Please design the bracket that joins a small servo to a ball screw. Measure from the screw's axis at the motor's flange face.

Motor: 40 mm flange, pilot 30 x 3 mm, four M3 screws on a 32.5 mm square, 6 mm of thread wanted. A coupling of 20 mm diameter lies from 4.5 to 24.5 mm; the set screw for the motor shaft is at 8 mm and faces up. The bearing block's face is at 30 mm. It has a spigot of 29.98 mm, 2 mm long, pointing at the motor, and two M4 screws come through it 8 mm to each side and 19 mm below the axis.

The bracket stands on a 20 mm slot profile, 25 mm below the axis, its slot running crosswise at 20 mm, with M5 slot nuts. A moving head passes 34 mm to one side. The motor weighs 0.32 kg and peaks at 0.32 N m; screw thrust goes elsewhere. 100 a year.

Pilot, coupling and spigot all fit one straight 30 mm bore, so it goes right through the 30 mm length. Cut in a single pass, it puts motor and bearings on one axis without any adjustment.

Two M5 screws hold the mount to the profile. At 44 mm apart they leave 4.25 mm of metal beside the bore. That makes the block 63 mm wide, and the moving head still clears it by 2.5 mm. It is 54 mm high, with the screw heads sunk 9.5 mm into the top.

An 8 mm hole from above, centred 10 mm from the flange, lets a key reach the set screw at 8 mm, so the motor can be changed with the mount in place. The material is 6061-T6, milled. Thrust bypasses the part, so alignment sets its shape, not strength.

The part in CadQuery (millimetres):

```python
"""Y motor mount. z runs along the screw from the motor flange, y is up. One bore takes the motor's pilot, the coupling and the thrust block's spigot."""

import cadquery as cq

PITCH = {3: 0.5, 4: 0.7, 5: 0.8}
CLEARANCE = {3: 3.4, 4: 4.5, 5: 5.5}
COUNTERBORE = {3: 6, 4: 8, 5: 10}
THREAD_DEPTH = {3: 7.5, 4: 9.5, 5: 13}
LEAD_IN = 0.5
PROFILE = 20
PILOT_D = 30
MOTOR_HOLES = 32.5
BLOCK_AT = 30
Y_SCREW_Z = 25
Y_MOUNT_W, Y_MOUNT_H, Y_MOUNT_BOLTS, Y_MOUNT_SEAT, Y_ACCESS_D, Y_ACCESS_AT = 63, 54, 44, 44.5, 8, 10
SPIGOT_SCREWS = [(-8, -19), (8, -19)]
ENDS = (-1, 1)


def grid(dx, dy):
    return [(i * dx / 2, j * dy / 2) for i in ENDS for j in ENDS]


def tap(body, face, points, size):
    """Blind threads; the core hole runs three pitches deeper."""
    depth = THREAD_DEPTH[size]
    return (
        body.faces(face).workplane(origin=(0, 0, 0))
        .pushPoints(points).hole(size, depth)
        .pushPoints(points).hole(size - PITCH[size], depth + 3 * PITCH[size])
    )


base, top, bolts = -Y_SCREW_Z, Y_MOUNT_H - Y_SCREW_Z, BLOCK_AT - PROFILE / 2

mount = (
    cq.Workplane("XY")
    .center(0, (base + top) / 2)
    .box(Y_MOUNT_W, Y_MOUNT_H, BLOCK_AT, centered=(True, True, False))
    .faces(">Z").workplane(origin=(0, 0, 0))
    .hole(PILOT_D)
    .edges("%CIRCLE").chamfer(LEAD_IN)
)
mount = tap(mount, "<Z", grid(MOTOR_HOLES, MOTOR_HOLES), 3)
mount = tap(mount, ">Z", SPIGOT_SCREWS, 4)

# On the top face the local axes are (z, x).
mount = (
    mount.copyWorkplane(cq.Workplane("ZX", origin=(0, top, 0)))
    .pushPoints([(bolts, e * Y_MOUNT_BOLTS / 2) for e in ENDS])
    .cboreHole(CLEARANCE[5], COUNTERBORE[5], Y_MOUNT_H - Y_MOUNT_SEAT, Y_MOUNT_H)
    .pushPoints([(Y_ACCESS_AT, 0)])
    .hole(Y_ACCESS_D, top)
)

result = mount
```
